When a cyclist pedals, the sprockets drive this body, and the body drives the rear hub through a toothed ring.

Measured from its outer end, which lies 1 mm inside the cassette's end:

- Cassette: one block on a standard spline, 34.5 mm in diameter and 36.75 mm long, with nine grooves, one 9 mm wide and eight 7 mm, down to 16.2 mm radius. A lockring screws into the outer end: 30.5 x 1.058 mm, 6 mm deep.
- Bearings, 15 x 24 x 5 mm: one from 8 to 13 mm, two from 27.5 to 37.5 mm.
- Toothed ring: 26 mm in diameter, from 37.5 to 43 mm, with 12 round lugs of 3.8 mm on a 24.8 mm circle.
- A lip seal runs on a 39 mm land near the inner end.
- Torque: 315 Nm. Wet and gritty; 20,000 a year.

Torque enters by the grooves and leaves by the lugs, and the lugs are the harder case. They bear on 12 faces of about 1.2 x 5.5 mm at 13.7 mm radius, so 315 Nm gives some 290 MPa. That rules out soft aluminium; 7075-T6 takes it with nearly 60% of its yield. The cassette's grooves have flat floors, which leave flanks 0.69 mm high, and 0.45 mm in the wide one; they see only about 87 MPa if the block loads their whole length.

The body is turned from bar, and the grooves are milled. They run out 2.5 mm into the 39 mm shoulder and stop short of the seal's track, so grit has no path under the lip. Between the bearings the bore narrows to 22 mm and gives them shoulders.

The thinnest place is at the lockring's thread, where 0.95 mm remains under the grooves. Thread and spline are both given, so I accept it and would test it at the lockring's full torque.

CAD program (CadQuery, mm):

```python
"""Freehub body, along Z from the middle of the rear hub: its outer end lies at z = -65.5, its inner end at z = -22.5."""

import cadquery as cq

REAR_SPACING = 142
RATCHET_SPLINE = (12, 12.4, 4)
FREEHUB_D, SPLINE_LENGTH, SPLINE_FLOOR, SPLINE_GROOVES, SPLINE_RUNOUT = 34.5, 36.75, 16.2, [9] + [7] * 8, 2.5  # HG road spline: nine grooves, one of them wide
CAP_LENGTH = 21
DRIVE_CAP_LENGTH = 13.5
HUB_BEARING_W = 5
SEAT_R = 11.995
LOCK_D = 30.5
LOCK_PITCH = 1.058
LOCK_DEPTH = 6
SEAL_BORE = 39
REAR_BEARINGS = [-REAR_SPACING / 2 + DRIVE_CAP_LENGTH, -38, -33, -6.5, REAR_SPACING / 2 - CAP_LENGTH - HUB_BEARING_W]  # a pair lies under the big cogs
RATCHET_Z = -22
RATCHET_T = 5.5
RATCHET_R = 13
TOOTH_H = 1
CHAIN_Z = -47.5
COGS, COG_T, COG_PITCH, GEAR = [34, 30, 27, 24, 21, 19, 17, 15, 14, 13, 12, 11], 1.5, 3.65, 6
CASSETTE_Z = CHAIN_Z + GEAR * COG_PITCH + COG_T / 2
CASSETTE_END = CASSETTE_Z - (len(COGS) - 1) * COG_PITCH - COG_T
FREEHUB_START = CASSETTE_END + 1
FREEHUB_SHOULDER = FREEHUB_START + SPLINE_LENGTH


def freehub_profiles():
    start, end, lock = FREEHUB_START, RATCHET_Z - TOOTH_H / 2, LOCK_D / 2
    outer, inner, minor = REAR_BEARINGS[0] + HUB_BEARING_W, REAR_BEARINGS[1], lock - LOCK_PITCH / 2
    return ([(FREEHUB_D / 2, start), (FREEHUB_D / 2, FREEHUB_SHOULDER), (SEAL_BORE / 2, FREEHUB_SHOULDER), (SEAL_BORE / 2, end - 0.5), (SEAL_BORE / 2 - 0.3, end)],
            [(lock, start), (lock, start + LOCK_DEPTH), (minor, start + LOCK_DEPTH), (minor, start + LOCK_DEPTH + 2), (SEAT_R, start + LOCK_DEPTH + 2),
             (SEAT_R, outer), (11, outer), (11, inner), (SEAT_R, inner), (SEAT_R, end - RATCHET_T), (RATCHET_R + 0.1, end - RATCHET_T), (RATCHET_R + 0.1, end)])


def spline_groove(w):
    """They run out in the shoulder, short of the seal's land."""
    length = FREEHUB_SHOULDER + SPLINE_RUNOUT - CASSETTE_END
    return (
        cq.Workplane("XY", origin=(SPLINE_FLOOR, 0, CASSETTE_END))
        .box(21 - SPLINE_FLOOR, w, length, centered=(False, True, False))
        .edges("|X and >Z")
        .fillet(SPLINE_RUNOUT)
    )


outside, bore = freehub_profiles()
end = outside[-1][1]
part = cq.Workplane("XZ").polyline(outside + bore[::-1]).close().revolve(360, (0, 0, 0), (0, 1, 0))

for k, w in enumerate(SPLINE_GROOVES):
    part = part.cut(spline_groove(w).rotate((0, 0, 0), (0, 0, 1), 360 * k / len(SPLINE_GROOVES)))

count, pitch_r, flute_d = RATCHET_SPLINE
flutes = (
    cq.Workplane("XY", origin=(0, 0, end - RATCHET_T))
    .polarArray(pitch_r, 180 / count, 360, count)
    .circle(flute_d / 2)
    .extrude(RATCHET_T)
)

result = part.cut(flutes)
```
